- Job: carries a demolition cutter's slewing ring under its carrier bracket. 150 a year.
- Datum: ring axis and the ring's top face; y to the rear.
- Ring's outer race: 400 outside, 350.1 bore, sixteen 11 mm holes on a 380 circle. The inner race and a pinion's teeth turn 5 mm below the datum.
- Welded on top: two ears 12.7 thick, inner faces at x = ±95, from y = -137 to 200; a rear wall from y = 188.4 to 196.3, open at its foot over x = ±60 for the ring bolt there; a front wall from y = -122 to -114.
- Oil stem, 40 mm, on the axis. Its head and a valve block are held by four M8 screws at (±30, ±24) that reach 10 mm below the head's seat.
- Motor at (0, 117): 63 mm pilot, M8 screws at x = ±40, reaching 10 mm in.
- The ring gear needs a grease point.
- Load: 27 kN·m of tilt and 39 kN, outdoors in dust.

The ring needs a flat, centred seat, and welding the bracket on top will pull any plate out of true. So I laser cut S355, weld first, then cut the seat, the spigot and the bores for stem and motor in one setting.

The plate is 12.7 mm thick inside the ring and 9.5 mm at the rim. The step forms a 350 mm spigot, 3.2 mm deep, that centres the race and still clears the turning gear by 1.8 mm. The full thickness also gives the M8 screws their 10 mm of thread.

The outline is a disc of 203 mm radius, drawn out to a straight rear edge at y = 204. A plain disc would end at y = 172 under the ears' outer faces, 28 mm short of their ends.

Tilt puts 4 × 27 kN·m/(16 × 0.38 m) = 18 kN on the worst M10 bolt. An M10 x 1 hole at (-145, 30) takes the gear's nipple.

The part in CadQuery (millimetres):

```python
"""Upper flange. Z = 0 is the spigot's underside, 3.2 below the ring's top face."""

import math
import cadquery as cq

T_EAR = 12.7
RIM_T = 9.5
RACE_D = 350
MODULE = 3
RING_TEETH = 96
PINION_TEETH = 18
MOTOR_Y = MODULE * (RING_TEETH - PINION_TEETH) / 2
MOTOR_PILOT = 63
MOTOR_BOLT_X = 40
FLANGE_R, FLANGE_REAR_X = 203, 114
STEM_D = 40
VALVE_BOLTS = [(x, y) for x in (-30, 30) for y in (-24, 24)]
MOTOR_BOLTS = [(x, MOTOR_Y) for x in (-MOTOR_BOLT_X, MOTOR_BOLT_X)]
GEAR_NIPPLE = (-145, 30)
UPPER_FLANGE_BORES = [((0, 0), STEM_D), ((0, MOTOR_Y), MOTOR_PILOT)]


def upper_flange_blank():
    """The round rim, with tangents that run to the two rear corners."""
    rear_y = FLANGE_R + 1
    turn = math.atan2(rear_y, FLANGE_REAR_X) - math.acos(FLANGE_R / math.hypot(FLANGE_REAR_X, rear_y))
    x, y = FLANGE_R * math.cos(turn), FLANGE_R * math.sin(turn)
    return (
        cq.Workplane("XY", origin=(0, 0, T_EAR))
        .moveTo(-x, y)
        .threePointArc((0, -FLANGE_R), (x, y))
        .lineTo(FLANGE_REAR_X, rear_y)
        .lineTo(-FLANGE_REAR_X, rear_y)
        .close()
        .extrude(-RIM_T)
    )


# The race's spigot, with a lead-in at its free end.
spigot = cq.Workplane("XY").circle(RACE_D / 2).extrude(T_EAR - RIM_T).faces("<Z").chamfer(1)

flange = upper_flange_blank().union(spigot).faces(">Z").workplane(origin=(0, 0, T_EAR))
for at, d in UPPER_FLANGE_BORES:
    flange = flange.pushPoints([at]).cskHole(d, d + 2, 90)

result = (
    flange
    .polarArray(190, 0, 360, 16).hole(11)
    .pushPoints(VALVE_BOLTS + MOTOR_BOLTS).hole(8)  # M8
    .pushPoints([GEAR_NIPPLE]).hole(10)  # M10 x 1
)
```
